Two upright rails carry the battery tray in the nose of a survey drone. Each spans the 246 mm between two cross frames and is bonded to both. The tray, a flat sheet, lies on the rails' top edges and is bonded to them; the rails stand 45 mm either side of the centre, almost under the middle of each pack. Two 25 mm wide, 1.5 mm thick straps pass between tray and rail, centred 50 and 150 mm behind the nose frame. The packs weigh 9 kg together and lie on the front 200 mm; the aircraft pulls 3.8 g, which puts 168 N on each rail. About 50 mm is free below the tray. Expect damp air and vibration. The yearly need is 200.

A light beam with flat glued joints calls for plywood: laser-cut, then varnished against damp except on its glue faces. It is 4 mm thick and 32 mm high, well inside the 50 mm available.

Each strap gets a notch 29 mm wide and 3 mm deep in the top edge. The strap then lies free, with 1.5 mm to spare, and the tray still rests flat on the rail.

The notches set the weakest section, 29 mm high. With 168 N spread over the front 200 mm, the front end carries 100 N, and the bending moment is at most 100² x 200 / (2 x 168) = 5,950 N mm. The section modulus is 4 x 29² / 6 = 561 mm³, so the stress is about 11 MPa, low for plywood. The ends are plain and square, with 0.08 mm for glue at each frame. The rail is flat and has no hand, so the same piece fits both sides.

The model, in CadQuery:

```python
"""Battery rail. x runs aft from the aircraft's nose, y is up and z is across the rail; the nose frame's rear face is at x = 232, the rail's top edge at y = 172."""

import cadquery as cq

BOND = 0.08
PLY = 4
NOSE_FRAME_X = 228
FRONT_FRAME_X = 478
TRAY_Z = 172
RAIL_H = 32
STRAP_X = (282, 382)
STRAP = (25, 1.5)


x0, x1, top = NOSE_FRAME_X + PLY + BOND, FRONT_FRAME_X - BOND, TRAY_Z
strap_notches = (
    cq.Workplane("XY")
    .pushPoints([(x, top) for x in STRAP_X])
    .rect(STRAP[0] + 4, 6)
    .extrude(PLY, both=True)
)

result = (
    cq.Workplane("XY", origin=(x0, top - RAIL_H, 0))
    .box(x1 - x0, RAIL_H, PLY, centered=(False, False, True))
    .cut(strap_notches)
)
```
